Two idler shafts in a hoist's gear end in needle bearings on the far side of a drawn sheet cover. The sheet is only 2.5 mm thick, so the bearings need a firmer seat inside it.

- The bearing bushes are 30 mm across, pressed in, with a 34 mm flange on the gear side. Their centres lie 48 mm to either side of the gear's main axis.
- The flanges must rest 6 mm above the cover's inside floor. The bushes pass on through 30.6 mm holes in that floor.
- The floor is flat for 34 mm to each side of the line of centres and for 82 mm each way along it.
- Each bearing presses with an estimated 4.7 kN at rated load, mostly away from the main axis and in opposite directions.
- The bores must line up with those in the hoist's side plate, on which the cover sits by two dowels.

Make 6,000 a year.

One plate for both bearings lets their outward forces pull against each other through the steel between them, so little of that pull reaches the thin cover. It is 48 x 144 mm with corners rounded to 22 mm, which leaves at least 9 mm of steel round each bore and fits well inside the flat floor.

The required flange height makes it 6 mm thick. Each bush then presses on its seat with 4.7 kN / (30 x 6 mm) = 26 MPa, light work for S355. The cover's sheet alone would give a seat only 2.5 mm long.

It is pierced and blanked, with the holes left 0.8 mm small, and welded to the cover's floor. Welding pulls sheet out of shape, so the 30 mm seats are bored only afterwards, with the cover located by its dowel holes. That puts them in line with the side plate's bores. The plate is painted together with the cover, with the seats masked.

The part in OpenSCAD (millimetres):

```openscad
// Journal plate.

$fn = 96;

PLATE = 6;
MODULE = 3;
PINION = 8;  // teeth
WHEEL = 24;  // teeth
CENTRES = MODULE * (PINION + WHEEL) / 2;
IDLERS = [[0, CENTRES], [0, -CENTRES]];
BUSH_D = 30;

JOURNAL_RIM = [48, 2 * (CENTRES + 24)];
RIM_R = 22;
eps = 0.01;

// A centred rectangle with rounded corners.
module outline(size, radius) {
    offset(r = radius)
        square([size.x - 2 * radius, size.y - 2 * radius], center = true);
}

difference() {
    linear_extrude(PLATE)
        outline(JOURNAL_RIM, RIM_R);
    for (at = IDLERS)
        translate([at.x, at.y, -eps])
            cylinder(d = BUSH_D, h = PLATE + 2 * eps);
}
```
